This part closes a robot car's tub, carries its electronics and forms its nose. Datum: ground midway between the axles, x forward, mm.

- Tub: 122 wide, top z 67, front x 103; M3 nuts at x −47 and 46, y ±51.
- Rear axle: swings behind x −54.
- M2.5 pillars: 58 × 86 about (−20, 0), 26 × 43 about (−14, −14), 49 × 78 about (41.5, 0).
- Side covers: inner faces y ±59.5; M3 at (x −38, z 75), (67, 85.5), (75, 85.5).
- Camera stay: M3 at x 94, y ±19.
- Display: window 31 × 11, M2 on 42 × 12, tilted 45° upwards.
- Light: lens 58 × 8 at z 41.5, facing ahead; M2.5 at y ±33.
- Leads come up at (29, ±49.5) and (83, 0).

The nose takes bumps, may reach x 130 and must clear 15 mm obstacles. 2,000 a year.

Deck and nose could be two pieces, but then the bumper would need its own joint just where it gets hit. I fold both from one 1.52 mm sheet of 5052, which at this volume costs only brake strokes.

The level part starts at x −53.5, just clear of the axle. At the front it turns down 45° for the display, then upright for the light at x 122, then back under as a chin that ends 19 mm above the ground. Cheeks and chin wings lead the nose round its corners.

Four tabs stand up just inside the covers; each front one serves two screws. Tabs, pillars and stay get 4.2 mm holes for clinch nuts, because their far side can't be reached later. The holes onto the tub are plain 3.4 mm.

The lead openings are 19 × 11 mm at each side and 24 mm square at the nose, with 3 mm corners that rubber edging can follow.

The part in CadQuery (millimetres):

```python
"""Deck."""

from math import copysign, cos, degrees, radians, sin, tan
import cadquery as cq

SKIN = 1.52
CLEAR = {2: 2.2, 2.5: 2.8, 3: 3.4, 4: 4.3}  # clearance holes
CLINCH_HOLE = 4.2  # for M2.5 and M3 self-clinching nuts
AXLE_X = 80
HALF = 61
TUB_TOP = 67
TUB_REAR = -55.5
TUB_FRONT = 103
FLOOR_REAR = TUB_REAR + 2  # the deck's rear edge, clear of the swinging rear axle
LEDGE_X = (-47, 46)
LEDGE_Y = 51
DECK_Z = TUB_TOP + SKIN
NOSE_X, BROW_Z, CHIN_Z, CHIN_HALF, CHIN_WING = 122, 51.5, 31.5, 34, 35
SLOPE_X = NOSE_X - (DECK_Z - BROW_Z)
OLED_DOWN, OLED_WINDOW, OLED_HOLES = 11.5, (31, 11), (42, 12)
LIGHT_Z = 41.5
LENS = (58, 8)
LIGHT_SCREW_Y = 33
SIDE_WAY_AT, SIDE_WAY, FRONT_WAY_X, FRONT_WAY, WAY_R = (29, 49.5), (19, 11), 83, (24, 24), 3  # cable ways in the deck
SHELL_SCREWS_XZ, COWL_SCREW_XZ = ((-38, 75), (67, 85.5)), (75, 85.5)
COWL_KNEE_X = 86.5
STAY_SCREW = (94, 19)
ROOF_Z = 139
COMPUTER_X = -20
COMPUTER_HOLES = (58, 86)
HUB_AT = (-14, -14)
HUB_HOLES = (26, 43)
CONTROL_X = 41.5
CONTROL_HOLES = (49, 78)
LEFT = (0, 1, 0)
SIDES = (1, -1)


def level(z):
    return cq.Plane.named("XY", (0, 0, z))


def side(y):
    return cq.Plane.named("XZ", (0, y, 0))


def across(x):
    return cq.Plane.named("YZ", (x, 0, 0))


def offset(plane, d):
    return cq.Plane(plane.origin + plane.zDir * d, plane.xDir, plane.zDir)


def corners(at, length, width):
    """The corners of a rectangle about a point, in order around it."""
    return [(at[0] + a * length / 2, at[1] + b * width / 2) for a, b in ((1, 1), (-1, 1), (-1, -1), (1, -1))]


SLOPE = cq.Plane((SLOPE_X, 0, DECK_Z), LEFT, (1, 0, 1))  # the bumper's top; y runs up it
OLED = (0, -OLED_DOWN)
LIGHT = (0, LIGHT_Z)
SIDE_WAYS = [(SIDE_WAY_AT[0], s * SIDE_WAY_AT[1]) for s in SIDES]
DECK_SEATS = [(x, s * LEDGE_Y) for x in LEDGE_X for s in SIDES]
STAY_SEATS = [(STAY_SCREW[0], s * STAY_SCREW[1]) for s in SIDES]
OLED_SEATS = corners(OLED, *OLED_HOLES)
LIGHT_SEATS = [(s * LIGHT_SCREW_Y, LIGHT_Z) for s in SIDES]
PILLAR_FEET = [*corners((COMPUTER_X, 0), *COMPUTER_HOLES), *corners(HUB_AT, *HUB_HOLES), *corners((CONTROL_X, 0), *CONTROL_HOLES)]


def panel(plane, t, points, radius=1):
    """One flat of a sheet piece, about its middle plane. Corners (u, v) are rounded by radius; (u, v, r) has its own."""
    spots = [cq.Vector(p[0], p[1]) for p in points]
    radii = [p[2] if len(p) > 2 else radius for p in points]
    flat = cq.Workplane(offset(plane, -t / 2))
    for k, (spot, r) in enumerate(zip(spots, radii)):
        back = (spots[k - 1] - spot).normalized()
        ahead = (spots[(k + 1) % len(spots)] - spot).normalized()
        half_angle = back.getAngle(ahead) / 2
        start = spot + back * (r / tan(half_angle))
        flat = flat.lineTo(start.x, start.y) if k else flat.moveTo(start.x, start.y)
        if r:
            middle = spot + (back + ahead).normalized() * (r / sin(half_angle) - r)
            end = spot + ahead * (r / tan(half_angle))
            flat = flat.threePointArc((middle.x, middle.y), (end.x, end.y))
    return flat.close().extrude(t)


class Bend:
    """The bend between two flats, given by their middle planes: from abreast of a to abreast of b, hollow toward inside."""

    def __init__(self, first, second, t, a, b, inside):
        n1, n2 = (p.zDir * copysign(1, (cq.Vector(inside) - p.origin).dot(p.zDir)) for p in (first, second))
        d1, d2 = first.origin.dot(n1) + 1.5 * t, second.origin.dot(n2) + 1.5 * t
        cross = n1.cross(n2)
        centre = (n2.cross(cross) * d1 + cross.cross(n1) * d2) * (1 / cross.dot(cross))
        way = cross.normalized()
        self.t = t
        self.ends = [centre + way * (cq.Vector(p) - centre).dot(way) for p in (a, b)]
        section = cq.Wire.makePolygon([self.ends[k] - n1 * r for k, r in ((0, t), (1, t), (1, 2 * t), (0, 2 * t))], close=True)
        self.solid = cq.Solid.revolve(section, [], degrees(n1.getAngle(n2)), self.ends[0], self.ends[0] + way)

    def on(self, plane):
        """Its two ends in a flat's outline."""
        return [(p.x, p.y, 0) for p in map(plane.toLocalCoords, self.ends)]

    def let_in(self, plane, edge):
        """Its ends with a relief beside each, out to the flat's edge, which runs at v = edge"""
        (u0, v, _), (u1, _, _) = self.on(plane)
        w, root, r = copysign(self.t, u1 - u0), v - copysign(1.5, edge - v), 0.4 * self.t
        before = [(u0 - w, edge, 0.5), (u0 - w, root, r), (u0, root, r)]
        after = [(u1, root, r), (u1 + w, root, r), (u1 + w, edge, 0.5)]
        return [*before, (u0, v, 0), (u1, v, 0), *after]


def pierce(plane, seats, d):
    """Drills for holes through a flat, given by its middle plane."""
    return cq.Workplane(offset(plane, -SKIN)).pushPoints(seats).circle(d / 2).extrude(2 * SKIN)


def tab(bend, plane, reach, radius=2):
    """The outline of a plain tab that runs from a bend along u to v = reach."""
    a, b = bend.on(plane)
    return [a, b, (b[0], reach, radius), (a[0], reach, radius)]


t, under, above, wing_angle = SKIN, (AXLE_X, 0, LIGHT_Z), (0, 0, ROOF_Z), radians(CHIN_WING)
deck, upstand, slope, front = level(DECK_Z - t / 2), side(SKIN + t / 2 - HALF), offset(SLOPE, -t / 2), across(NOSE_X - t / 2)
cheek = offset(cq.Plane((106, -59.5, 0), (1, 1, 0), (1, -1, 0)), -t / 2)
jaw = cq.Plane((NOSE_X, -CHIN_HALF, CHIN_Z), LEFT, (1, 0, -1))
wing = offset(
    cq.Plane(
        jaw.origin,
        jaw.zDir * sin(wing_angle) + jaw.xDir * cos(wing_angle),
        jaw.zDir * cos(wing_angle) - jaw.xDir * sin(wing_angle),
    ),
    -t / 2,
)
chin, chin_l = offset(jaw, -t / 2), 17.7
(rear_x, rear_z), (front_x, front_z) = SHELL_SCREWS_XZ
rear_tab = Bend(deck, upstand, t, (rear_x - 5, 0, 0), (rear_x + 5, 0, 0), above)
front_tab = Bend(deck, upstand, t, (front_x - 6, 0, 0), (COWL_KNEE_X - 2, 0, 0), above)
nose = Bend(deck, slope, t, (0, -57, 0), (0, 0, 0), under)
temple = Bend(slope, cheek, t, (107.7, -57.8, 65.8), (119.7, -45.8, 53.8), under)
brow = Bend(slope, front, t, (0, -35, 0), (0, 0, 0), under)
lip = Bend(front, chin, t, (0, -30, 0), (0, 0, 0), under)
jowl = Bend(chin, wing, t, jaw.toWorldCoords((0, -3)), jaw.toWorldCoords((0, -chin_l)), under)

part = panel(deck, t, [(FLOOR_REAR, 0, 0), (FLOOR_REAR, -HALF, 2), *rear_tab.let_in(deck, -HALF), *front_tab.let_in(deck, -HALF), (TUB_FRONT - 2, -HALF, 2), *nose.on(deck)])
part = part.union(panel(upstand, t, tab(rear_tab, upstand, rear_z + 5)))
part = part.union(panel(upstand, t, [*front_tab.on(upstand), (77.6, front_z + 5, 3), (front_x - 6, front_z + 5, 3)]))
part = part.union(panel(slope, t, [*reversed(nose.on(slope)), *temple.on(slope), (brow.on(slope)[0][0], temple.on(slope)[1][1], 0.7), *brow.on(slope)]))
part = part.union(panel(cheek, t, [*temple.on(cheek), (17.4, 49), (18.5, 33), (4, 39), (-2, 54.3)]))
a, b = lip.on(front)
part = part.union(panel(front, t, [*reversed(brow.on(front)), (-41, 43.5), (-34, a[1] + 1), (a[0], a[1] + 1, 0.5), a, b]))
a, b = lip.on(chin)
part = part.union(panel(chin, t, [b, a, (a[0], -3, 0.7), *jowl.on(chin), (CHIN_HALF, -chin_l, 0)]))
part = part.union(panel(wing, t, [*jowl.on(wing), (-8.5, -16.8, 2), (-15.3, -10, 2), (-12.5, -0.5)]))
for bend in (rear_tab, front_tab, nose, temple, brow, lip, jowl):
    part = part.union(cq.Workplane(obj=bend.solid))
part = part.cut(pierce(upstand, [*SHELL_SCREWS_XZ, COWL_SCREW_XZ], CLINCH_HOLE))
part = part.mirror("XZ", union=True)

for way_at in SIDE_WAYS:
    part = part.cut(panel(deck, t, corners(way_at, *SIDE_WAY), WAY_R))
part = part.cut(panel(deck, t, corners((FRONT_WAY_X, 0), *FRONT_WAY), WAY_R))
part = part.cut(panel(slope, t, corners(OLED, *OLED_WINDOW), 0.5))
part = part.cut(panel(front, t, corners(LIGHT, LENS[0] + 0.5, LENS[1] + 0.5), 1))
part = part.cut(pierce(deck, DECK_SEATS, CLEAR[3]))
part = part.cut(pierce(deck, [*STAY_SEATS, *PILLAR_FEET], CLINCH_HOLE))
part = part.cut(pierce(slope, OLED_SEATS, CLEAR[2]))
part = part.cut(pierce(front, LIGHT_SEATS, CLEAR[2.5]))

result = part
```
